- Fixed ring in which an eccentric wheel rolls, for a ratio of 89 to 1 from one pair.
- Wheel: 89 teeth, module 0.5, 20°, tip diameter 45.5, no profile shift at mid-face. It orbits with a throw of 0.55, tilted 0.75°, at 1,400 rpm. Its teeth are cut along a cone of 2° a side that narrows toward the floor, which thins them by 0.7° a flank, so that they bear on their whole face in a ring with straight teeth.
- Datum: floor of the motor plate's pocket, z forward; angles counter-clockwise from the top, seen from the rear. The wheel's teeth lie at z = 4 to 14.
- Pocket: 58 H6, 10 deep. From z = 10 a second housing has a 58 H7 bore, 7.5 deep, which this ring must line up with the pocket.
- From the floor, four M3 screws reach 5.5 in, at radius 26.25, 0°, 90°, 180° and 270°; a 3 mm dowel stands 4 proud at 15°.
- Torque: 6 N m, 16 N m in a jam. Greased. 300 a year.

One pair gives 89 to 1 only if the ring has a single tooth more than the wheel: 90. Full-depth teeth so close in number would collide on the far side, so these are stubs, shifted outward by 1.77 modules, with a tip diameter of 45.1 and a root of 47.1. At mid-face, where the throw is 0.55, the tips pass with 22.55 - 22.2 = 0.35 mm, and the wheel's tips clear the roots by 0.25 mm.

The load on a flank is high for such small teeth: 16.2 N m / 21.1 mm = 770 N in a jam. Hence 42CrMo4, quenched and tempered, turned, broached through and nitrided 0.1 mm deep, with the threads masked. Induction would harden such small teeth right through, and with them the 1.2 mm between roots and threads. The outside, 57.98, is ground last, true to the teeth.

The ring is 17 long, more than the wheel needs, because it also acts as the pilot between both housings: 10 mm in one, 7 in the other. The screw circle runs midway between roots and outside, with 1.2 mm of metal on either side of the M3 threads.

CAD program (build123d, mm):

```python
"""Ring gear. Here z runs rearward from the ring's front face, so the pocket's floor is at z = 17; x points to the top."""

from math import acos, cos, degrees, pi, radians, sin, tan
from build123d import *

PITCH = {2.5: 0.45, 3: 0.5, 4: 0.7, 5: 0.8, 6: 1, 8: 1.25, 10: 1.5, 12: 1.5, 16: 1.5, 17: 1, 24: 2}
TAP_DRILL = {2.5: 2.05, 3: 2.5, 4: 3.3, 5: 4.2, 6: 5, 8: 6.8, 10: 8.5, 12: 10.5, 16: 14.5, 24: 22}
LEAD_IN = 0.5
MOUTH = 0.2
DOWEL_L = 8
DOWEL_HOLE = 3.1
GEAR_MODULE = 0.5
RING_TEETH = 90
RING_SHIFT = 1.77
RING_TIP_D = 45.1
RING_ROOT_D = 47.1
RING_D = 58
RING_PLAY = 0.02
RING_L = 17
RING_CIRCLE = 52.5
RING_SCREW_DEPTH = 6.5
RING_DOWEL_ANGLE = 15


def around(circle, count, start=0):
    """Points evenly spaced on a pitch circle."""
    return [(circle / 2 * cos(radians(start + k * 360 / count)), circle / 2 * sin(radians(start + k * 360 / count))) for k in range(count)]


def section(outside, bore=()):
    """Half section of a turned piece. Corners are (diameter, z), with a chamfer as a third size, or a radius if that is negative."""
    corners = [*outside, *reversed(bore or [(0, outside[0][1]), (0, outside[-1][1])])]
    with BuildSketch(Plane.XZ) as half:
        with BuildLine():
            Polyline([(d / 2, z) for d, z, *_ in corners], close=True)
        make_face()
        for d, z, size in (c for c in corners if len(c) == 3):
            corner = half.vertices().sort_by_distance((d / 2, z, 0))[0]
            chamfer(corner, size) if size > 0 else fillet(corner, -size)
    return half.sketch


def hole_tool(*steps, flat=False):
    """What a drill takes out below z = 0: corners (diameter, depth), ending in the drill's point or flat."""
    d, depth = steps[-1]
    with BuildPart() as tool:
        revolve(section([(a, -b) for a, b in steps], [(0, 0), (0, -depth if flat else -depth - 0.3 * d)]), Axis.Z)
    return tool.part


def drill_depth(d, depth):
    return depth + 2.5 * PITCH[d]


def tapped(d, depth):
    return hole_tool((d + 2 * MOUTH, 0), (d, MOUTH), (d, depth), (TAP_DRILL[d], depth), (TAP_DRILL[d], drill_depth(d, depth)))


def reamed(d, depth):
    return hole_tool((d + 2 * MOUTH, 0), (d, MOUTH), (d, depth), (round(d, 1) - 0.2, depth), (round(d, 1) - 0.2, depth + 1))


def tooth_corners(module, teeth, low_d, high_d, shift=0, backlash=0):
    """One involute tooth of 20 degrees on +x, as (radius, angle) at the foot, middle and top of its flank."""
    involute = lambda a: tan(a) - a
    base, pressure = module * teeth / 2 * cos(radians(20)), radians(20)
    half = (pi / 2 + 2 * shift * tan(pressure) - backlash / module) / teeth + involute(pressure)
    return [(r, degrees(half - involute(acos(min(base / r, 1))))) for r in (low_d / 2, (low_d + high_d) / 4, high_d / 2)]


def gear_outline(module, teeth, low_d, high_d, shift=0, backlash=0):
    """A wheel's outline, or the room inside a ring."""
    flank, step = tooth_corners(module, teeth, low_d, high_d, shift, backlash), 360 / teeth
    polar = lambda r, a: (r * cos(radians(a)), r * sin(radians(a)))
    rising, falling = ([polar(r, way * a) for r, a in flank] for way in (-1, 1))
    with BuildLine() as tooth:
        ThreePointArc(rising)
        ThreePointArc(rising[2], polar(high_d / 2, 0), falling[2])
        ThreePointArc(falling[::-1])
        ThreePointArc(falling[0], polar(low_d / 2, step / 2), polar(low_d / 2, step - flank[0][1]))
    with BuildSketch() as outline:
        make_face([edge.rotate(Axis.Z, k * step) for k in range(teeth) for edge in tooth.edges()])
    return outline.sketch


RING_HOLES = around(RING_CIRCLE, 4)
RING_DOWEL_AT = around(RING_CIRCLE, 1, RING_DOWEL_ANGLE)[0]
RING_FORM = (GEAR_MODULE, RING_TEETH, RING_TIP_D, RING_ROOT_D, RING_SHIFT)
RING_OUTSIDE = [(RING_D - RING_PLAY, 0, LEAD_IN), (RING_D - RING_PLAY, RING_L, LEAD_IN)]
RING_INSIDE = [(RING_TIP_D - 0.2, 0, 1.1), (RING_TIP_D - 0.2, RING_L)]

with BuildPart() as ring:
    revolve(section(RING_OUTSIDE, RING_INSIDE), Axis.Z)
    extrude(gear_outline(*RING_FORM), RING_L, mode=Mode.SUBTRACT)
    with Locations([(x, y, RING_L) for x, y in RING_HOLES]):
        add(tapped(3, RING_SCREW_DEPTH), mode=Mode.SUBTRACT)
    with Locations((*RING_DOWEL_AT, RING_L)):
        add(reamed(DOWEL_HOLE, DOWEL_L / 2 + 1), mode=Mode.SUBTRACT)

result = ring.part
```
